The copper distribution pipes of a chiller's condenser have open ends that must be closed for good.

- Pipe: 76 mm outside, 66 mm bore, cut square.
- The nearest branch hole begins 15 mm from the pipe's end and must not be covered.
- In some places screw tips stand only 5 mm beyond the pipe's end, so nothing should project.
- The closure is brazed in by torch, and stays tight at 24 bar and up to 110 °C.
- It is never removed. It stands outdoors.
- Six go into each machine, 360 a year.

With 5 mm to the screw tips, a cap over the pipe would be in the way, so the closure is a disc that sits inside the bore, flush with the end. It is turned from brass C360 bar and parted off: the metal cuts quickly and brazes to copper.

The diameter is 65.7 mm, which leaves 0.15 mm all round for the filler while cold. At about 650 °C, where silver filler runs, brass has grown more than copper by some 3 × 10⁻⁶ × 630 × 66 = 0.12 mm across the bore. About 0.09 mm all round is then left. A disc of 65.9 mm, with 0.05 mm all round when cold, would have no gap left, and the filler couldn't be relied on to run in.

The thickness is 12 mm, and ends 3 mm before the branch hole. At 24 bar the disc is pushed out with 2.4 × 3,421 = 8.2 kN. Over the braze's π × 65.7 × 12 = 2,480 mm² that is 3.3 MPa. Bending in the middle, taken as a disc that rests freely on its edge, is 1.24 × 2.4 × 33² / 12² = 23 MPa. At 6 mm it would be about 90 MPa, close to what soft brass bears.

CAD program (build123d, mm):

```python
"""Manifold plug."""

from build123d import *

GAS_HEADER_D = 54
GAS_HEADER_WALL = 4
LIQUID_HEADER_D = 28
COPPER_WALL = 1.5
MANIFOLD_D, MANIFOLD_WALL = 76, 5  # the thick walls reinforce the branches, and give their brazes a lap of three walls
END_PLUGS = {"Liquid header plug": (LIQUID_HEADER_D - 2 * COPPER_WALL, 8), "Gas header plug": (GAS_HEADER_D - 2 * GAS_HEADER_WALL, 10), "Manifold plug": (MANIFOLD_D - 2 * MANIFOLD_WALL, 12)}  # bore, thickness
PLUG_PLAY = 0.3  # at brazing heat a brass plug grows up to 0.12 more than the copper bore round it
UP = (Align.CENTER, Align.CENTER, Align.MIN)


def rod(d, a, b, mode=Mode.ADD):
    a, b = Vector(a), Vector(b)
    with Locations(Plane(a, z_dir=b - a)):
        Cylinder(d / 2, (b - a).length, align=UP, mode=mode)


def rod_z(d, z0, z1, x=0, y=0, mode=Mode.ADD):
    rod(d, (x, y, min(z0, z1)), (x, y, max(z0, z1)), mode)


def end_plug(bore, t):
    """Brazed into a tube's end, which lies on z = 0."""
    with BuildPart() as plug:
        rod_z(bore - PLUG_PLAY, -t, 0)
    return plug.part


result = end_plug(*END_PLUGS['Manifold plug'])
```
